A pocket tool for moving bee larvae has a delicate working end that needs a pull-off cover. Forward from the grip's 6 mm shoulder, the cover fits a spigot 4.4 mm across and 3.5 mm long, with a groove 0.1 mm deep and 1.8 mm wide centred at 1.5 mm; the working end reaches 28.5 mm, lies within 3.6 mm across, and must not be touched. There is room for 45 mm of length and 8 mm of width. It should pull off with 2 to 10 N, not rock, and stand warm water and alcohol, at 300,000 a year.

Length follows from the tip: at 32.5 mm overall, with a 0.8 mm end wall and a small gate pip, 3 mm stays free beyond the working end. The bore is still 3.9 mm across where the tip lies.

I mould it in natural PP on a core with half a degree of draft, fed by a hot tip through the pip on the nose. For the click, two opposed pads stand 4.25 mm apart in the mouth, so they must spring 0.15 mm to pass the spigot. The first 8 mm of wall is thinned to 0.7 mm to let the mouth go oval. The pads sit 1.7 mm from the mouth, 0.2 mm beyond the groove's centre, which draws the cap against the shoulder.

Four ribs with 0.02 mm of play stop it rocking. They stand at 45 degrees to the pads, where the oval hardly moves. I estimate 5 to 7.5 N to pull it off, but moulding scatter could take that to 12 N, so it needs testing.

The model, in FreeCAD:

```python
"""Cap. Origin: on the axis at its mouth."""

import FreeCAD as App
import Part
from FreeCAD import Vector
import math

BARREL_D = 6
DRAFT_ANGLE = 0.5
DRAFT = math.tan(math.radians(DRAFT_ANGLE))
LEAD_IN = 0.2  # half the length of the ramp at each rib's mouth end
BEAD_H = 0.3
FRONT_SPIGOT_D = 4.4
CAP_L = 32.5
CAP_NOSE_L, CAP_NOSE_D, CAP_NOSE_R, CAP_EDGE = 3.5, 3.8, 8, 0.5
PIP_D, PIP_H = 0.9, 0.2
CAP_WALL = 0.8
MOUTH_D, MOUTH_L = 4.6, 8  # the bore steps out to a thinner wall, which springs over the spigot
RIB_W, RIB_PLAY = 0.5, 0.02  # four ribs steady it on the spigot
DETENT_AT, DETENT_L, DETENT_W, DETENT_GAP = 1.7, 2.4, 2, 4.25  # two pads in the mouth

AXIS = Vector(1, 0, 0)


def arc_centre(left, right, radius):
    """Centre of the arc that bulges up between two points."""
    chord = right - left
    down = Vector(chord.y, -chord.x, 0).normalize()
    return (left + right) * 0.5 + down * math.sqrt(radius**2 - (chord.Length / 2) ** 2)


def arc(start, stop, centre, radius):
    """The shorter arc about a centre."""
    middle = centre + (start + stop - centre * 2).normalize() * radius
    return Part.Arc(start, middle, stop).toShape()


r, bore = BARREL_D / 2, BARREL_D / 2 - CAP_WALL
end, neck = PIP_H - CAP_L, CAP_NOSE_L - CAP_L
nose = Vector(end, CAP_NOSE_D / 2, 0)
floor = Vector(end + CAP_WALL, CAP_NOSE_D / 2 - CAP_EDGE, 0)
outer_neck = Vector(neck, r + neck * DRAFT, 0)
inner_neck = Vector(neck, bore + neck * DRAFT, 0)
mouth, rib = MOUTH_D / 2, (FRONT_SPIGOT_D + RIB_PLAY) / 2

# The rounded edge touches the nose arc and the flat end
nose_centre = arc_centre(nose, outer_neck, CAP_NOSE_R)
edge_x = end + CAP_EDGE
edge_rise = math.sqrt((CAP_NOSE_R - CAP_EDGE) ** 2 - (edge_x - nose_centre.x) ** 2)
edge_centre = Vector(edge_x, nose_centre.y + edge_rise, 0)
edge_top = nose_centre + (edge_centre - nose_centre).normalize() * CAP_NOSE_R
edge_end = Vector(end, edge_centre.y, 0)

inner_r = CAP_NOSE_R - CAP_WALL
outline = Part.Wire([
    Part.makePolygon([
        inner_neck,
        Vector(-MOUTH_L, bore - MOUTH_L * DRAFT, 0),
        Vector(-MOUTH_L, mouth - MOUTH_L * DRAFT, 0),
        Vector(0, mouth, 0),
        Vector(0, r, 0),
        outer_neck,
    ]),
    arc(outer_neck, edge_top, nose_centre, CAP_NOSE_R),
    arc(edge_top, edge_end, edge_centre, CAP_EDGE),
    Part.makePolygon([
        edge_end,
        Vector(end, PIP_D / 2, 0),
        Vector(-CAP_L, PIP_D / 2, 0),
        Vector(-CAP_L, 0, 0),
        Vector(end + CAP_WALL, 0, 0),
        floor,
    ]),
    arc(floor, inner_neck, arc_centre(floor, inner_neck, inner_r), inner_r),
])
cap = Part.Face(outline).revolve(Vector(0, 0, 0), AXIS, 360)

# The mouth springs oval as its two pads ride over the spigot
pad_z = DETENT_GAP / 2 + BEAD_H
pads = []
for z in (-pad_z, pad_z):
    centre = Vector(-DETENT_AT, -DETENT_W / 2, z)
    oval = Part.Ellipse(centre + Vector(DETENT_L / 2, 0, 0), centre + Vector(0, 0, BEAD_H), centre)
    pads.append(Part.Face(Part.Wire(oval.toShape())).extrude(Vector(0, DETENT_W, 0)))

# The ribs stand where the oval wall neither rises nor sinks
rib_outline = Part.makePolygon([
    Vector(0, mouth, -RIB_W / 2),
    Vector(-MOUTH_L, mouth, -RIB_W / 2),
    Vector(-MOUTH_L, rib, -RIB_W / 2),
    Vector(-2 * LEAD_IN, rib, -RIB_W / 2),
    Vector(0, mouth, -RIB_W / 2),
])
one_rib = Part.Face(rib_outline).extrude(Vector(0, 0, RIB_W))
ribs = [one_rib.rotated(Vector(0, 0, 0), AXIS, 45 + 90 * k) for k in range(4)]

result = cap.multiFuse(pads + ribs).removeSplitter()
Part.show(result)
```
